A toothed wheel that measures log length is pressed on the stem by this arm, one per harvester head, 150 a year. Datum: the wheel's mid-plane and the arm's pivot axis. The pivot tube has a 40 mm seat. The wheel's axle lies 20 mm forward and 118 mm below the pivot; its 25 mm shaft reaches out to the left and runs in two 6205 bearings (52 x 15 mm). The wheel is 12 mm thick with a 76 mm bore, and the ends of its screws turn 14 mm left of the mid-plane. A 16 mm high encoder, with M4 screws 31 mm above and below the axle, reads the shaft's left end at 56 mm; a body wall stands at 80. A small cylinder pushes with 2.5 kN, 25 mm behind and 175 mm below the pivot, through a 12 mm pin in a 16 mm fork slot centred 50.5 mm left. The wheel presses with up to 3.6 kN among chips and resin.

The arm stands on the wheel's left, where the shaft is, so the wheel would overhang its bearings. To keep that overhang short, a 68 mm boss reaches into the wheel's 76 mm bore, as far as its mid-plane. The nearer bearing's centre is then 7.5 mm from the load and the second 29 mm farther, so the first carries 3.6 × (1 + 7.5 / 29) = 4.5 kN. Between them a 14 mm shoulder locates the wheel both ways.

The body is 42 mm thick, which gives the pivot tube a long, square seat and leaves 2 mm to the turning screw ends. The tail is thinned to 15 mm for the cylinder's fork. The left face, at 58 mm, takes the encoder and leaves 6 mm between it and the wall.

For 150 a year the arm is flame cut from thick S355 plate, milled down round boss and tail, and bored from both sides. No welds pull the bearing seats out of line.

CAD program (OpenSCAD, mm):

```openscad
/*
Wheel arm. A bearing lies on each side of a shoulder, so that the wheel is held both ways.

The origin is on the pivot axis in the arm's left face, 58 mm left of the wheel's mid-plane; x points backward, y up and z right, toward the wheel.
*/

$fn = 96;
eps = 0.01;

EYE_SEAT = 14;  // the seat of the bush in a lug or lever
WHEEL_PIVOT = [75, 1175];
WHEEL_AXLE = [55, 1057];
WHEEL_TAIL = [100, 1000];
WHEEL_ARM_X = -58;
WHEEL_ARM_T = 42;
WHEEL_TAIL_T = 15;
WHEEL_BEARING = [25, 52, 15];
WHEEL_SEAT = 51.98;
WHEEL_SPACER = 14;
WHEEL_SHOULDER = 46;
WHEEL_BOSS_D = 68;
CHAMFER = 1;
PITCH = 0.7;

WHEEL_ARM_AXLE = WHEEL_AXLE - WHEEL_PIVOT;
WHEEL_ARM_TAIL = WHEEL_TAIL - WHEEL_PIVOT;
ENCODER_SCREWS = [[0, 31], [0, -31]];

boss = -WHEEL_ARM_X;
width = WHEEL_BEARING[2];

// The area inside a belt round two circles.
module wrap(a, ra, b, rb) {
    hull() {
        translate(a) circle(ra);
        translate(b) circle(rb);
    }
}

// A hole that runs up from z = 0, tapped at the mouth.
module tapped(d, thread) {
    translate([0, 0, -eps]) {
        cylinder(d = d, h = thread + eps);
        cylinder(d = d - PITCH, h = thread + 3 * PITCH + eps);
    }
}

// A bore down z, with a lead-in at each open end.
module seat(d, depth, through = true) {
    r = d / 2;
    c = CHAMFER;
    end = through
        ? [[r, c - depth], [r + c, -depth], [r + c, -depth - eps], [0, -depth - eps]]
        : [[r, -depth], [0, -depth]];
    rotate_extrude()
        polygon(concat([[0, eps], [r + c, eps], [r + c, 0], [r, -c]], end));
}

module wheel_arm_body() {
    wrap([0, 0], 28, WHEEL_ARM_AXLE, 38);
}

difference() {
    union() {
        linear_extrude(WHEEL_ARM_T) wheel_arm_body();
        linear_extrude(WHEEL_TAIL_T) wrap(WHEEL_ARM_AXLE, 38, WHEEL_ARM_TAIL, 14);
        translate(WHEEL_ARM_AXLE) cylinder(d = WHEEL_BOSS_D, h = boss);
    }

    translate([0, 0, WHEEL_ARM_T]) seat(40, WHEEL_ARM_T);

    translate(WHEEL_ARM_AXLE) {
        translate([0, 0, -eps]) cylinder(d = WHEEL_SHOULDER, h = boss + 2 * eps);
        translate([0, 0, boss]) seat(WHEEL_SEAT, width, through = false);
        rotate([180, 0, 0]) seat(WHEEL_SEAT, boss - width - WHEEL_SPACER, through = false);
    }

    translate(WHEEL_ARM_TAIL)
        translate([0, 0, -eps]) cylinder(d = EYE_SEAT, h = WHEEL_TAIL_T + 2 * eps);

    for (p = ENCODER_SCREWS)
        translate(WHEEL_ARM_AXLE + p) tapped(4, 8);
}
```
